This is the flexible body of a flat vacuum cup that lifts 21 kg at 60 kPa with a factor of two, and holds 560 N square and 300 N sideways at 90 kPa, from -20 to 150 °C, on thin sheet, flat or curved to 300 mm radius. It must hold, removably and in line, a metal washer 75.4 mm across, 36 mm in the bore and 3 mm thick, with eight holes on a 55 mm circle, the first at 22.5°, and two notches of 2.2 mm radius centred on the bore's edge at 90° and 270°. Measured from the washer's underside, a fitting's flat face clamps down to 5.4 mm above, inside a skirt of 82 mm bore, and its ring, 44 to 66 mm across, bears on the washer round a 19 mm port; M4 heads, 7 by 4 mm, hang below every second hole; flat work lies 14 mm below at first touch and about 10 mm below once held, and curved work up to 19 mm below at first touch. We need 20,000 a year.

Heat and flexing together point to silicone, pressed and cured in a heated mould whose loose ring forms the undercuts.

- **Lip:** 112 mm across. A working circle of 96.5 mm gives 439 N at 60 kPa, against the 412 N needed; the real lift may be less, so a pull-off test must settle it.
- **Skirt:** 2.8 mm thick near the root for spring, 2 mm at the sealing face so that it follows curves.
- **Pads:** sixteen, 5.5 mm tall and broader than that both ways, so they resist shear upright. They stop the pull-down after 4 mm.
- **Cleats:** three set-back rings support thin sheet, with air channels between them.
- **Rim and collar:** 3 mm thick overhangs button over the washer. The fitting leaves them 2.4 mm, a 20% squeeze that seals the rim. Groove roots are rounded by 0.5 mm against tearing.
- **Keys:** two half-rounds of 2 mm radius enter the notches and line up the holes.
- **Floor holes:** eight, 7 mm wide, to pass the screw heads and air.

The model, in build123d:

```python
"""Cup. Z = 0 is the free lip's sealing face, and Z points up to the fitting; the washer's underside lies at Z = 14."""

import math
from build123d import *

LIP_D = 112
HEIGHT = 20
LIP_LAND = 0.3
LIP_FLAT = 2.5  # width of the sealing face, whose inner edge meets convex work
SHOULDER_D = 85
FLOOR_Z = 14  # shoulder, recess floor and the bore's ledge lie in one plane
ROOF_Z = 9.5  # roof of the vacuum cavity, under a web of 4.5
ROOF_D = 86  # the skirt tapers from 2.8 thick here to 2 at the sealing face
ROOT_R = 2  # blend between skirt and roof
CROWN_D = 64  # inside the pads the web has vacuum on both faces, and is cored out from below
CROWN_Z = 11  # under a web of 3
CROWN_R = 0.5
RIM_D = 80
RIM_OPENING_D = 68
RIM_GROOVE_D = 75
COLLAR_D = 42
COLLAR_NECK_D = 36
OVERHANG_T = 3
GROOVE_R = 0.5  # keeps the grooves from tearing as they are stretched
BORE_D = 30
THROAT_D = 25
THROAT_R = 0.5  # rounded inlet
KEY_D = 4  # half-round keys on the collar's neck: they line the washer's holes up with the floor's
KEY_COUNT = 2
HOLE_CIRCLE_D = 55
HOLE_COUNT = 8
HOLE_START = 180 / HOLE_COUNT
FLOOR_HOLE_D = 7
PULL_DOWN = 4  # from the free lip to the pads' faces
PAD_CIRCLE_D = 74  # under the washer's edge and the rim's wall
PAD_W = 9
PAD_COUNT = 2 * HOLE_COUNT
PAD_GAP = 5  # air way between two pads
CLEAT_Z = 5  # faces of the outer ring, which lies on the screw circle
CLEAT_STEP = 0.5  # each ring ends so much higher than the next one outside it
CLEAT_W = 4
CLEAT_PITCH = 6  # from ring to ring
CLEAT_COUNTS = (8, 24, 16)  # in each ring, from the pads inward
CHANNEL_W = 2  # air way between two cleats; every ring keeps over 100 mm2 open on the work
HOLE_GAP = FLOOR_HOLE_D + 2  # between the cleats of the outer ring
CLEAT_CORNER_R = 0.5
CLEAT_DRAFT = 3
WASHER_T = HEIGHT - OVERHANG_T - FLOOR_Z


def hole_places():
    return PolarLocations(HOLE_CIRCLE_D / 2, HOLE_COUNT, HOLE_START)


def key_places():
    return PolarLocations(COLLAR_NECK_D / 2, KEY_COUNT, 90)


def corners(sketch, *points):
    return [v for v in sketch.vertices() if any(math.dist((v.X, v.Y), p) < 0.01 for p in points)]


def broken_ring(radius, width, count, gap, z):
    with BuildSketch(Plane.XY.offset(z)) as ring:
        Circle(radius + width / 2)
        Circle(radius - width / 2, mode=Mode.SUBTRACT)
        with PolarLocations(radius, count, HOLE_START):
            Rectangle(2 * width, gap, mode=Mode.SUBTRACT)
        fillet(ring.vertices(), CLEAT_CORNER_R)
    return ring.sketch


groove_z = FLOOR_Z + WASHER_T
inlet, crown, root = (THROAT_D / 2, CROWN_Z), (CROWN_D / 2, CROWN_Z), (ROOF_D / 2, ROOF_Z)
skirt = [(LIP_D / 2 - LIP_FLAT, 0), (LIP_D / 2, 0), (LIP_D / 2, LIP_LAND), (SHOULDER_D / 2, FLOOR_Z)]
rim = [(RIM_D / 2, FLOOR_Z), (RIM_D / 2, HEIGHT), (RIM_OPENING_D / 2, HEIGHT), (RIM_OPENING_D / 2, groove_z)]
grooves = [(RIM_GROOVE_D / 2, groove_z), (RIM_GROOVE_D / 2, FLOOR_Z), (COLLAR_NECK_D / 2, FLOOR_Z), (COLLAR_NECK_D / 2, groove_z)]
collar = [(COLLAR_D / 2, groove_z), (COLLAR_D / 2, HEIGHT), (BORE_D / 2, HEIGHT)]
ledge = [(BORE_D / 2, FLOOR_Z), (THROAT_D / 2, FLOOR_Z)]
with BuildPart() as cup:
    # Body, from its half section
    with BuildSketch(Plane.XZ) as section:
        Polygon(inlet, crown, (CROWN_D / 2, ROOF_Z), root, *skirt, *rim, *grooves, *collar, *ledge, align=None)
        fillet(corners(section, root), ROOT_R)
        fillet(corners(section, crown), CROWN_R)
        fillet(corners(section, inlet), THROAT_R)
        fillet(corners(section, *grooves), GROOVE_R)
    revolve(axis=Axis.Z)

    # Keys, under the collar's flange
    with BuildSketch(Plane.XY.offset(FLOOR_Z)), key_places():
        Circle(KEY_D / 2)
    extrude(amount=WASHER_T)

    # Pads
    pads = broken_ring(PAD_CIRCLE_D / 2, PAD_W, PAD_COUNT, PAD_GAP, ROOF_Z)
    extrude(pads, amount=ROOF_Z - PULL_DOWN, dir=(0, 0, -1), taper=CLEAT_DRAFT)

    # Rings of cleats; under each hole an air channel runs straight from the skirt to the throat
    for ring, count in enumerate(CLEAT_COUNTS):
        radius = HOLE_CIRCLE_D / 2 - ring * CLEAT_PITCH
        face_z = CLEAT_Z + ring * CLEAT_STEP
        cleats = broken_ring(radius, CLEAT_W, count, CHANNEL_W if ring else HOLE_GAP, CROWN_Z)
        extrude(cleats, amount=CROWN_Z - face_z, dir=(0, 0, -1), taper=CLEAT_DRAFT)

    # Floor holes
    with BuildSketch(Plane.XY.offset(CROWN_Z)), hole_places():
        Circle(FLOOR_HOLE_D / 2)
    extrude(amount=FLOOR_Z - CROWN_Z, mode=Mode.SUBTRACT)

result = cup.part
```
